Twelve axial fans cool a network switch, and this part is the duct and motor mount of each, so 120,000 are needed a year; it sits in air at up to 60 °C next to live windings and must be UL 94 V-0. Measured from the fan's axis and outlet face, it stands on a steel floor with 4.8 mm thread-forming screws on a 71.5 mm square, within a room 81 mm square and 37 mm high, and encloses an impeller 74.8 mm across at the blades and 45 mm at the hub, which starts 7 mm up and turns at 11,000 rpm. The motor's 10 mm bearing tube, with a flat 4 mm from the axis, ends at the outlet face, and its body rests 4 mm up; its four 1.2 mm leads, with a 10 x 4.5 mm plug, must get out clear of the blades, and no 12 mm finger may reach these from the outlet.

I choose glass-filled PBT, V-0, for stiffness when warm, and injection moulding with two side slides, which form the waist between the 4 mm flanges. The outside is 80 x 80 x 32 mm. Only the tool's inlet half can form the keyhole slot through the inlet flange, as the slides and the outlet flange lie below it. The slot therefore widens upward at 1°: its narrow part is 1.4 mm wide at the waist and 1.54 mm at the inlet face. With the draft the other way, its core would catch by 0.07 mm a side.

The bore is 76.2 mm at its narrowest, 4 mm up, and opens by a few tenths toward the inlet for draft. This leaves the blade tips about 0.8 mm at their trailing edges and 0.9 mm where the flare starts. The last 6 mm flare into a bell mouth, cut off by the square outline.

Fourteen vanes join the motor's seat to the duct. They are 2 mm wide and leave gaps of about 10.5 mm at most, so a 12 mm finger stays out. The seat has a keyed hole for the bearing tube.

One vane is 7.6 mm wide. The plug drops through a window in the seat, and the leads lie in a 5.2 mm channel on this vane's outlet side, where two hooks pinch them by 0.1 mm. They rise again only outside the duct.

CAD program (FreeCAD, mm):

```python
"""Fan frame."""

import math

import FreeCAD as App
import Part
from FreeCAD import Vector

FAN, FAN_H, FAN_HOLES, FAN_HOLE, FAN_FLANGE = 80, 32, 71.5, 4.3, 4
BORE, FLARE_D, FLARE_H, DUCT_D = 76.2, 89, 6, 79.6
RIB_X, RIB_W = 24, 1.4
VANES, VANE_Y, VANE_W, VANE_H, SEAT_D, SEAT_FLAT = 14, -16, 2, 3, 10, 4  # no finger of 12 passes between the vanes
LEAD_W, CHANNEL_W, CHANNEL_H, PLUG_WINDOW = 7.6, 5.2, 2.6, 11  # one wide vane has a channel for the leads on its outlet side
HOOK_X, HOOK_L, HOOK_W, HOOK_T = (-22, -30), 3, 3.6, 1.5  # two hooks, from either wall of the channel, pinch the leads by 0.1
HUB_D = 44
HOOKS = [(x, VANE_Y + s * (CHANNEL_W - HOOK_W) / 2) for x, s in zip(HOOK_X, (1, -1))]
Z = Vector(0, 0, 1)


def face(*points):
    """A flat face from its corners."""
    corners = [Vector(*p) for p in points]
    return Part.Face(Part.makePolygon(corners + corners[:1]))


def block(x, y, length, width, height, z=0):
    """A box that stands on z, centred on (x, y)."""
    return Part.makeBox(length, width, height, Vector(x - length / 2, y - width / 2, z))


def frustum(length, width, top_length, top_width, height):
    """A block with drafted sides, centred on the z axis."""
    x, y, top_x, top_y = length / 2, width / 2, top_length / 2, top_width / 2
    wedge = Part.makeWedge(-x, 0, -y, -top_y, -top_x, x, height, y, top_y, top_x)
    return wedge.rotated(Vector(), Vector(1, 0, 0), 90)


def turned(*points):
    """A solid of revolution about z from its (radius, z) outline."""
    return face(*[(radius, 0, z) for radius, z in points]).revolve(Vector(), Z, 360)


def waist():
    """The room between a fan's flanges; it widens toward front and back for draft, and two ribs cross it on each of these sides."""
    y, low, high = FAN / 2 + 5, FAN_FLANGE, FAN_H - FAN_FLANGE
    room = face(
        (-y, -y, low - 0.5),
        (-y, 0, low),
        (-y, y, low - 0.5),
        (-y, y, high + 0.5),
        (-y, 0, high),
        (-y, -y, high + 0.5),
    ).extrude(Vector(2 * y, 0, 0))
    length = FAN / 2 - 0.5
    root = (RIB_W + 1) / 2
    tip = root - length / math.tan(math.radians(89.3))
    rib = face(
        (root, 0, 0), (tip, length, 0), (-tip, length, 0), (-root, 0, 0), (-tip, -length, 0), (tip, -length, 0)
    ).extrude(Vector(0, 0, FAN_H))
    return room.cut(rib.translated(Vector(-RIB_X, 0, 0))).cut(rib.translated(Vector(RIB_X, 0, 0)))


def duct():
    """The outside of a fan's duct and bell mouth."""
    r, knee = DUCT_D / 2, FAN_H - FLARE_H - 1
    return turned((0, 0), (r, 0), (r, knee), (r + FLARE_H, knee + FLARE_H), (0, knee + FLARE_H))


def over_hooks():  # the windows in the channel's roof through which the hooks are moulded
    return [block(x, y, HOOK_L, HOOK_W, FAN_FLANGE - HOOK_T, HOOK_T) for x, y in HOOKS]


def lead_way():
    """The motor's plug drops through a window in the seat; its leads are laid in the channel from below, and rise outside the duct."""
    way = block(-FAN / 2, VANE_Y, FAN, CHANNEL_W, CHANNEL_H)
    for x, y in HOOKS:
        way = way.cut(block(x, y, HOOK_L, HOOK_W, CHANNEL_H))
    outlet = block(-FAN / 2, VANE_Y, FAN, CHANNEL_W, FAN_FLANGE).cut(Part.makeCylinder(DUCT_D / 2, FAN_FLANGE))
    window = block(0, VANE_Y, PLUG_WINDOW, CHANNEL_W, FAN_FLANGE)
    return way.multiFuse([outlet, window] + over_hooks()).removeSplitter()


def spigot():  # the motor's bearing tube, with a flat against turning
    flat = Part.makeBox(SEAT_D, 2 * SEAT_D, FAN_FLANGE, Vector(SEAT_FLAT, -SEAT_D, 0))
    return Part.makeCylinder(SEAT_D / 2, FAN_FLANGE).cut(flat)


r, top = BORE / 2, FAN_H - FAN_FLANGE
side = FAN - 2.2
narrow = side - 2 * FAN_H * math.tan(math.radians(0.6))
mouth = turned(
    (0, 0), (r + 1, 0), (r, FAN_FLANGE), (r + 0.2, FAN_H - FLARE_H), (FLARE_D / 2, FAN_H), (0, FAN_H)
).common(frustum(narrow, narrow, side, side, FAN_H))

# flange with drafted sides and conical corners
draft = 2 * FAN_FLANGE * math.tan(math.radians(1))
corner = 4
inner = FAN - 2 * corner
cone = Part.makeCone(corner, corner - draft / 2, FAN_FLANGE, Vector(inner / 2, inner / 2, 0), Z, 90)
flange = frustum(FAN, inner, FAN - draft, inner, FAN_FLANGE).multiFuse(
    [frustum(inner, FAN, inner, FAN - draft, FAN_FLANGE)] + [cone.rotated(Vector(), Z, i * 90) for i in range(4)]
)
flange = flange.removeSplitter().translated(Vector(0, 0, top))
frame = (
    block(0, 0, FAN, FAN, top - FAN_FLANGE, FAN_FLANGE)
    .fuse(flange)
    .fuse(flange.rotated(Vector(0, 0, FAN_H / 2), Vector(1, 0, 0), 180))
    .removeSplitter()
    .cut(waist().cut(duct()))
    .cut(mouth)
)

for width, height, count in ((VANE_W, VANE_H, VANES), (LEAD_W, FAN_FLANGE, 1)):
    level = Vector(0, 0, FAN_FLANGE - height)
    ring = Part.makeCylinder(r + 1.1, height, level).cut(Part.makeCylinder(HUB_D / 2 - 1, height, level))
    vane = block(-FAN / 4, VANE_Y, FAN / 2, width, height, FAN_FLANGE - height).common(ring)
    for i in range(count):
        frame = frame.fuse(vane.rotated(Vector(), Z, i * 360 / count))
    frame = frame.removeSplitter()

rim, boss = HUB_D / 2, SEAT_D / 2 + 2.5  # the motor's seat, cored from below
seat = turned(
    (0, 0), (boss, 0), (boss + 0.2, 2), (rim - 2.2, 2), (rim - 2, 0), (rim - 0.1, 0), (rim, FAN_FLANGE), (0, FAN_FLANGE)
)
frame = frame.fuse(seat).removeSplitter().cut(spigot()).cut(lead_way())

for x in (-FAN_HOLES / 2, FAN_HOLES / 2):
    for y in (-FAN_HOLES / 2, FAN_HOLES / 2):
        frame = frame.cut(Part.makeCylinder(FAN_HOLE / 2, FAN_H, Vector(x, y, 0)))

# pockets beside the screw holes
floor = FAN_H - 1.5
pocket = face((24.5, 38.6, floor), (32, 33, floor), (32, 38.6, floor)).extrude(Vector(0, 0, 1.5))
twin = pocket.mirror(Vector(), Vector(1, 0, 0))
for i in range(4):
    frame = frame.cut(pocket.rotated(Vector(), Z, i * 90)).cut(twin.rotated(Vector(), Z, i * 90))

# keyhole slot in the flange, widening toward the inlet face, where its core draws out
for x, length, width in ((2.4 - FAN / 2, 1.4, 5), (2.4 - FAN / 2 - 1.5, 3, 1.4)):
    slot = frustum(length, width, length + draft, width + draft, FAN_FLANGE)
    frame = frame.cut(slot.translated(Vector(x, -29, top)))

result = frame.removeSplitter()
Part.show(result)
```
